The rotating plate of a welding positioner; 50 a year. It carries fixtures and work, and must be electrically insulated from its bearing.

Datum: the turning axis. On the back sits an insulating ring, 430 mm outside, 316 mm inside, 6 mm thick, which the plate must centre. Twelve M12 screws on a 375 mm circle hold the plate through insulating cups: heads 29 mm across and 20 mm high, sleeves 16 mm. No screw may stand out in front. Behind the plate, the bearing's other screws lie on a 460 mm circle and need a key.

The fixture takes four M16 at (±260, ±200). A copper ring for the return current goes on the back with six M8 on 636 mm, the first at 0°; its 30 mm socket comes forward on the same circle, at 15° seen from the front. A guard leaves 818 mm across.

Torque 5 kN m at peak, bending 2.8 kN m.

The cups set the thickness. They sink 21 mm from the front and the insulating ring takes 6 mm at the back. In 40 mm of plate this leaves 13 mm of steel for each screw to clamp. At peak torque each M16 carries 5,000 / (4 × 0.328) = 3.8 kN, with thread through the full depth.

S355 plate is cut to an 800 mm disc, which turns with 9 mm to spare inside the guard. Then it is drilled, and a groove for the ring and the cups' seats are milled. The groove's 430.2 mm wall centres the ring. Rims are chamfered by 0.5 mm.

One 22 mm hole on the 460 mm circle is enough for the key: the plate is turned until it lies over each bearing screw in turn. A 50 mm hole clears the socket. The centre is open by 120 mm. Four 6.6 mm holes hold the plate down on the mill.

The part in CadQuery (millimetres):

```python
"""Headstock faceplate."""

import math
import cadquery as cq

PITCH_CLEAR_M6 = 6.6
RING_RACE_D = 414
RING_OUTER_BC = 460
RING_INNER_BC = 375
RING_BOLTS = 12
HEAD_PLATE_D = 800
FACEPLATE_T = 40
FACEPLATE_BORE = 120
SLIP_BC = 636
WORK_SOCKET_D = 30
RING_INSULATOR_D, RING_INSULATOR_T = 430, 6  # with a cup under each screw it keeps the welding current out of the slewing ring
CUP_D = 30
CUP_DEPTH = 21
CUP_HOLE = 16.5
INNER_SEAT = (RING_RACE_D + 0.2, 316)
KEY_WAY_D, KEY_WAY_AT = 22, (-RING_OUTER_BC / 2, 0)  # turned over each bolt of the outer ring, it lets a key through
INSULATOR_SEAT = (RING_INSULATOR_D + 0.2, INNER_SEAT[1] - 2)
WORK_SOCKET_AT = (
    SLIP_BC / 2 * math.cos(math.radians(15)),
    -SLIP_BC / 2 * math.sin(math.radians(15)),
)

ring_groove = (
    cq.Workplane("XY")
    .circle(INSULATOR_SEAT[0] / 2)
    .circle(INSULATOR_SEAT[1] / 2)
    .extrude(-RING_INSULATOR_T)
)

# drawn with its back up
plate = (
    cq.Workplane("XY")
    .circle(HEAD_PLATE_D / 2)
    .circle(FACEPLATE_BORE / 2)
    .extrude(-FACEPLATE_T)
    .cut(ring_groove)
    .rarray(260, 100, 2, 2)  # they hold the plate on the mill
    .hole(PITCH_CLEAR_M6)
    .rarray(520, 400, 2, 2)  # fixture holes, M16
    .hole(16)
    .pushPoints([KEY_WAY_AT])
    .hole(KEY_WAY_D)
    .polarArray(SLIP_BC / 2, 0, 360, 6)  # slip holes, M8
    .hole(8)
    .pushPoints([WORK_SOCKET_AT])
    .hole(WORK_SOCKET_D + 20)
)

# inner ring bolts, with their cups in the front
result = (
    plate.faces("<Z")
    .workplane(origin=(0, 0, -FACEPLATE_T))
    .polarArray(RING_INNER_BC / 2, 15, 360, RING_BOLTS)
    .cboreHole(CUP_HOLE, CUP_D, CUP_DEPTH)
)
```
